Kitchen tongs must open by themselves when the hand relaxes; this spring does it. Measure from the hinge axis.

- Sits around a 3.0 mm hinge pin, between walls 16.3 mm apart.
- The middle 2.7 mm of that width belongs to a sliding lock plate and its guides, as far as 23.5 mm toward the food end.
- Pushes the two arms apart on their inside faces, each 9.9 mm from the axis, no further than 32 mm toward the food end.
- Each arm has edges turned in by 2.5 mm from 22 mm onward, which can retain a leg.
- Angle between the arms: 3° closed, 7° locked, 34° open.
- Still pushes at 34°; no more than 540 N·mm at 3°.
- Wet, salty, dishwasher; food contact.
- 300,000 a year.

With the middle of the hinge taken, one central coil won't fit. The spring is a double one: two coils 3.9 mm apart, joined by a bridge, wound from a single stainless 301 spring wire. Over both coils it measures 15.8 mm, inside the 16.3 mm available.

The wire is 1.3 mm, the mean diameter 9 mm, with 3.4 turns in each coil. Counting the legs as 0.7 turn, the pair gives about 8 N·mm per degree. Set free 42° beyond the locked position, it still pushes with about 120 N·mm at full opening and reaches 370 N·mm closed. Bending stress is then about 950 MPa, roughly half the wire's strength.

The legs are 30 mm long and press about 31 mm from the axis. The bridge bears on one arm. The two free legs sit at the outer ends of the coils, so they tuck under the other arm's turned-in edges.

The model, in CadQuery:

```python
"""Torsion spring, drawn in the locked position, not free.

The origin is on the coils' axis, Y. The hinge axis lies coil_drop above it; the food end is toward -Z.
"""

from math import asin, atan2, cos, degrees, hypot, radians, sin
import cadquery as cq

sheet = 0.8
back = 10.7  # pivot to the outside of the web
web = back - sheet
rivet_d, pivot_hole = 3.0, 3.1
pivot_play = (pivot_hole - rivet_d) / 2  # the spring pushes each arm outward by so much
locked = 3.5  # degrees from each arm to the centre line
wire, coil_r, coil_pitch, coil_turns = 1.3, 4.5, 1.35, 3
leg_len, bridge_r = 30.0, 2.6
coil_start = bridge_r
coil_drop = coil_r - (wire + rivet_d) / 2 - 0.02  # its legs draw the coil down onto the rivet
leg_reach = web + pivot_play + coil_drop * sin(radians(locked)) - wire / 2
leg_angle = locked + degrees(asin(leg_reach / hypot(leg_len, coil_r)) - atan2(coil_r, leg_len))
coil_wrap = 360 * coil_turns + 180 - 2 * leg_angle
coil_end = coil_start + coil_pitch * coil_wrap / 360


def spring_point(side, along, y):
    """A point on a leg of the spring, so far from the coil."""
    a = radians(leg_angle)
    return cq.Vector(side * (coil_r * cos(a) + along * sin(a)), y, coil_r * sin(a) - along * cos(a))


# Free leg, coil, second leg and half of the bridge
leg = cq.Edge.makeLine(spring_point(1, leg_len, coil_end), spring_point(1, 2, coil_end))
bridge = cq.Edge.makeLine(
    spring_point(-1, 2, coil_start), spring_point(-1, leg_len - bridge_r, coil_start)
)
bend = cq.Edge.makeTangentArc(bridge.endPoint(), bridge.tangentAt(1), spring_point(-1, leg_len, 0))
turn = cq.Plane(origin=(0, coil_end, 0), xDir=spring_point(1, 0, 0), normal=(0, -1, 0))
helix = cq.Wire.makeHelix(coil_pitch, coil_end - coil_start, coil_r)
coil = helix.moved(cq.Location(turn)).Edges()[0]
lead_in = cq.Edge.makeSpline(
    [leg.endPoint(), coil.startPoint()], tangents=[leg.tangentAt(1), coil.tangentAt(0)]
)
lead_out = cq.Edge.makeSpline(
    [coil.endPoint(), bridge.startPoint()], tangents=[coil.tangentAt(1), bridge.tangentAt(0)]
)
path = cq.Wire.assembleEdges([leg, lead_in, coil, lead_out, bridge, bend])

spring = (
    cq.Workplane(cq.Plane(origin=leg.startPoint(), normal=leg.tangentAt(0)))
    .circle(wire / 2)
    .sweep(path, transition="transformed")
    .mirror("XZ", union=True)
)

result = spring
```
